When a salad spinner's lid is lowered, this part must find the basket below and then turn it, either way, with 0.64 N m. Heights are from the bowl's rim. A pinion's shaft ends at −8 mm; it is 13.4 mm across, with flats 10.9 mm apart over its last 6 mm. An opening of 8.4 × 6.6 mm runs up through it to a ledge at 8.5 mm, for fastening. The shaft's bearing ends at −2 mm, and other parts of the lid reach −2 mm too. The shaft can rock 2°. The basket's mouth is at −7.5 mm, with a radius of 100.2 mm. Inside it are 24 equally spaced ribs, 1.6 mm thick, reaching in to 97.3 mm radius between −10.5 and −25 mm. Before it is driven the basket may lean 5 mm aside. Tap water must pass through to the leaves, and a screwdriver must reach a screw 36 mm from the axis. 200,000 a year.

I mould a spoked plate in polypropylene, 1.8 mm thick. Windows between its eight spokes pass the water and the screwdriver.

At 99.2 mm radius, 2° of rocking lifts the rim by 3.5 mm. I dish the plate by 3 mm, which puts the rim's top at −7.5 mm, in the basket's mouth, with 5.5 mm free above it. Ribs under the spokes stiffen them.

Eight tabs, 22 mm wide, drop between the basket's ribs with over 0.8 mm to spare on each side. Behind each a fin reaches deeper and further in. Its keel slopes at 45°, so it enters a leaning basket first and draws it upright. The keel runs on into the tab's point, which parts the ribs.

The hub's socket fits the shaft's flats. Two barbed prongs go up through the shaft and snap over its ledge, so no screw is needed. Openings under the barbs let the mould form them with a straight pull.

CAD program (CadQuery, mm):

```python
"""Drive plate. Z = 0 is the underside of its middle, 6.3 mm below the bowl's rim; RIM_Z and PLATE_Z are heights above the table."""

from math import radians, tan
import cadquery as cq

WALL = 2
PLAY = 0.15
FLOAT = 0.5  # end float of the pinion
DRAFT = 0.6
RIM_Z = 142.5
SHAFT_D, BEARING_BOTTOM, PINION_Z = 14, -2, 6.5  # pinion's bearing
SHAFT_L = 14.5
KEY_L = 6
KEY_FLATS = 11
PLATE_Z, PLATE_R, PLATE_T = 136.2, 99.2, 1.8
DISH, DISH_IN, DISH_OUT = 3, 24, 86  # sinks the rim into the basket's mouth, so it clears the lid as the pinion rocks in its play
PLATE_TOP = [(0, PLATE_T), (DISH_IN, PLATE_T), (DISH_OUT, PLATE_T - DISH), (PLATE_R, PLATE_T - DISH)]
PLATE_LEAD = 0.6  # taper that leads the rim in above the basket's ribs, which steady it
HUB_R, KEY_PLAY = 9, 0.1
PRONG_X, PRONG_W, PRONG_T, BARB, BARB_H, BARB_GAP = 4, 4.6, 1.6, 0.8, 3, 0.25
SPOKES, SPOKE_W, SPOKE_RIB_W, SPOKE_RIB_H = 8, 14, 1.2, 3.5
WINDOW_IN, WINDOW_OUT, WINDOW_CORNER = 26, 89, 3
TAB_W, TAB_STRAIGHT, TAB_H = 22, 7, 15  # 0.85 or more clear of the basket's wall and ribs
TAB_SECTION = [(PLATE_R - 2.2, PLATE_T - DISH), (PLATE_R - 2, -TAB_H - 2), (PLATE_R - 0.9, -TAB_H - 2), PLATE_TOP[-1]]
FIN_R, FIN_W, FIN_H = 88, 1.7, 24  # behind each tab; its sloping keel draws a leaning basket upright
SHAFT_END = RIM_Z + PINION_Z - SHAFT_L - PLATE_Z  # above the plate's underside
BARB_Z = SHAFT_END + SHAFT_L + WALL + BARB_GAP


def lean(height):
    return height * tan(radians(DRAFT))


def revolved(points, angle=360):
    """A closed outline of radii and heights, turned about Z."""
    return cq.Workplane("XZ").polyline(points).close().revolve(angle, (0, 0, 0), (0, 1, 0))


def barb_windows():
    """Openings under the drive plate's barbs."""
    bottom = SHAFT_END - WALL - 1
    height = BARB_Z - bottom
    return (
        cq.Workplane("XY", origin=(0, 0, bottom))
        .pushPoints([(PRONG_X + BARB, 0), (-PRONG_X - BARB, 0)])
        .rect(2 * BARB + 2 * lean(height), PRONG_W + 0.4 + 2 * lean(height))
        .extrude(height, taper=DRAFT)
    )


def plate_dish(depth):
    """The drive plate's dished top, thickened downward."""
    under = [(r, z - depth) for r, z in reversed(PLATE_TOP[:-1])]
    return revolved([*PLATE_TOP, (PLATE_R - PLATE_LEAD, under[0][1]), *under])


hub_top = RIM_Z + BEARING_BOTTOM - FLOAT - PLATE_Z
flank = [(TAB_W / 2 + lean(FIN_H), FIN_H - TAB_STRAIGHT), (TAB_W / 2, -TAB_STRAIGHT)]

tab = revolved(TAB_SECTION, 20).rotate((0, 0, 0), (0, 0, 1), -10)
fin_l = PLATE_R - 1.5 - FIN_R
fin = (
    cq.Workplane("XY", origin=(FIN_R + fin_l / 2, 0, -DISH))
    .rect(fin_l, FIN_W)
    .extrude(DISH - FIN_H, taper=DRAFT)
)
# one ridge runs up the fin at 45 degrees into the tab's point, and parts the basket's ribs
keel_points = [*flank, (0, -TAB_H), *[(-y, z) for y, z in reversed(flank)]]
keel_face = cq.Face.makeFromWires(
    cq.Wire.makePolygon([cq.Vector(PLATE_R, y, z) for y, z in keel_points], close=True)
)
keel = cq.Solid.extrudeLinear(keel_face, cq.Vector(-1, 0, -1) * (FIN_H - WALL))
tab = tab.union(fin).intersect(cq.Workplane(obj=keel))

# windows between the spokes
windows = cq.Workplane("XY").circle(WINDOW_OUT).circle(WINDOW_IN).extrude(DISH + PLATE_T, both=True)
spoke = cq.Workplane("XY").box(2 * PLATE_R, SPOKE_W, 4 * (DISH + PLATE_T))
for i in range(SPOKES // 2):
    windows = windows.cut(spoke.rotate((0, 0, 0), (0, 0, 1), i * 360 / SPOKES))
windows = windows.edges("|Z").fillet(WINDOW_CORNER)

plate = plate_dish(PLATE_T).cut(windows)
for i in range(SPOKES):
    plate = plate.union(tab.rotate((0, 0, 0), (0, 0, 1), i * 360 / SPOKES))

# ribs under the spokes
ribs = (
    cq.Workplane("XY")
    .polarArray((HUB_R + FIN_R) / 2, 0, 360, SPOKES)
    .rect(FIN_R - HUB_R + 3, SPOKE_RIB_W)
    .extrude(-DISH - SPOKE_RIB_H, taper=DRAFT)
    .intersect(plate_dish(PLATE_T + SPOKE_RIB_H))
)
hub = revolved(
    [(0, SHAFT_END - WALL), (HUB_R - 0.2, SHAFT_END - WALL), (HUB_R, 0), (HUB_R, hub_top), (0, hub_top)]
)
plate = plate.union(ribs).union(hub)

# socket for the pinion's flats
socket_top = cq.Plane(origin=(0, 0, SHAFT_END + KEY_L))
socket = (
    cq.Workplane(socket_top)
    .circle(SHAFT_D / 2 - PLAY - lean(SHAFT_L) + lean(KEY_L) + KEY_PLAY)
    .extrude(-KEY_L, taper=DRAFT)
    .intersect(
        cq.Workplane(socket_top)
        .rect(SHAFT_D + 2 * lean(KEY_L), KEY_FLATS + 2 * KEY_PLAY)
        .extrude(-KEY_L, taper=DRAFT)
    )
)
plate = plate.cut(socket)

# barbed prongs
prong_centre = PRONG_X + (BARB - PRONG_T) / 2
prongs = (
    cq.Workplane("XY", origin=(0, 0, SHAFT_END))
    .pushPoints([(prong_centre, 0), (-prong_centre, 0)])
    .rect(PRONG_T + BARB + 0.4, PRONG_W)
    .extrude(BARB_Z + BARB_H - SHAFT_END, taper=DRAFT)
)
barb_slope = (
    cq.Workplane("XZ")
    .polyline([
        (PRONG_X + BARB + 0.5, BARB_Z - 0.4),
        (PRONG_X + 3, BARB_Z + BARB_H + 1),
        (PRONG_X - 1, BARB_Z + BARB_H + 1),
    ])
    .close()
    .extrude(PRONG_W, both=True)
)
plate = (
    plate.union(prongs)
    .cut(barb_slope)
    .cut(barb_slope.mirror("YZ"))
    .cut(barb_windows())
)

result = plate
```
